We need the outer skin of an instrument pillar on a clinic machine: the side that faces the room, and the front that people brush past.

Datum is the centre of the pillar's rounded front, in plan, at its underside. Two plates fix the skin's inside. Both have a half-round front of 68 mm radius, and then a straight edge 68 mm outboard. One is the floor. The other forms top and back: seen from the side it is level at 756 mm, rounds down at 150 mm radius from 395 to 545 mm behind the datum, and follows an arc of 2,700 mm radius to 476 mm behind at the floor. The open side lies in a plane 70 mm inboard.

The skin carries no load beyond knocks and leaning. It is wiped daily. 30 a year.

A skin that takes knocks but no working load can be thin sheet. I choose 2 mm 5052 aluminium, which rolls without cracking, welds to the two plates and can be anodised for wiping.

Front and side are one piece. A flat panel runs 545 mm back from the datum and carries on into a half-round nose of 70 mm outside radius, so there is no seam where people brush past. The nose ends in the plane of the open side.

The blank is cut with the side view's curves already in it, so that the rolled skin ends flush with the outside of the top and back plate, and that joint can be welded from within. The cut edges are broken by 0.3 mm, because hands meet them.

The model, in FreeCAD:

```python
"""Right shell.

The brief's datum lies at x = 595, y = -290, z = 226; x runs outboard, y to the rear and z up.
"""

import math
import FreeCAD as App
import Part
from FreeCAD import Vector

EDGE_BREAK = 0.3  # edges that a hand meets
FRAME_OUT = 515
TORQUE_T = 10
PILLAR_IN, PILLAR_W, PILLAR_Z = FRAME_OUT + TORQUE_T, 140, (226, 982)
PILLAR_NOSE, PILLAR_REAR, PILLAR_SHOULDER, PILLAR_BACK = -290, 255, 150, 2700
SHELL_T = 2
PILLAR_X = PILLAR_IN + PILLAR_W / 2
BACK_CENTRE = (PILLAR_REAR - PILLAR_BACK, PILLAR_Z[1] - PILLAR_SHOULDER)


def polar(radius, angle, centre):
    """A point on the YZ plane."""
    angle = math.radians(angle)
    return Vector(0, centre[0] + radius * math.cos(angle), centre[1] + radius * math.sin(angle))


def section():
    """The sheet seen from above: a half-round nose and a straight outboard side."""
    outer = PILLAR_W / 2
    inner = outer - SHELL_T
    a, b, c, d, e, f = [
        Vector(PILLAR_X + x, y, 0)
        for x, y in (
            (-outer, PILLAR_NOSE),
            (outer, PILLAR_NOSE),
            (outer, PILLAR_REAR),
            (inner, PILLAR_REAR),
            (inner, PILLAR_NOSE),
            (-inner, PILLAR_NOSE),
        )
    ]
    return Part.Face(Part.Wire([
        Part.Arc(a, Vector(PILLAR_X, PILLAR_NOSE - outer, 0), b).toShape(),
        Part.LineSegment(b, c).toShape(),
        Part.LineSegment(c, d).toShape(),
        Part.LineSegment(d, e).toShape(),
        Part.Arc(e, Vector(PILLAR_X, PILLAR_NOSE - inner, 0), f).toShape(),
        Part.LineSegment(f, a).toShape(),
    ]))


def pillar_outline(front):
    """The pillar seen from the side, on the YZ plane."""
    low, top = PILLAR_Z
    shoulder = (PILLAR_REAR - PILLAR_SHOULDER, BACK_CENTRE[1])
    angle = math.degrees(math.asin((BACK_CENTRE[1] - low) / PILLAR_BACK))
    foot, middle, rear = [polar(PILLAR_BACK, a, BACK_CENTRE) for a in (-angle, -angle / 2, 0)]
    crown = Vector(0, shoulder[0], top)
    return Part.Face(Part.Wire([
        Part.Arc(foot, middle, rear).toShape(),
        Part.Arc(rear, polar(PILLAR_SHOULDER, 45, shoulder), crown).toShape(),
        *Part.makePolygon([crown, Vector(0, front, top), Vector(0, front, low), foot]).Edges,
    ]))


# The sheet starts longer than the pillar at both ends; the outline trims it
sheet = section().extrude(Vector(0, 0, PILLAR_Z[0] + PILLAR_Z[1]))
outline = pillar_outline(PILLAR_NOSE - PILLAR_W).extrude(Vector(2 * PILLAR_X, 0, 0))
shell = sheet.common(outline).Solids[0]


def is_cut_edge(edge):
    """Where a side of the sheet meets its outline: not across the sheet, nor where the nose runs into the flat."""
    centre = edge.CenterOfMass
    bend_end = centre.x > PILLAR_X and abs(centre.y - PILLAR_NOSE) < 0.01
    return edge.Length > 2 * SHELL_T and not bend_end


result = shell.makeChamfer(EDGE_BREAK, [e for e in shell.Edges if is_cut_edge(e)])
Part.show(result)
```
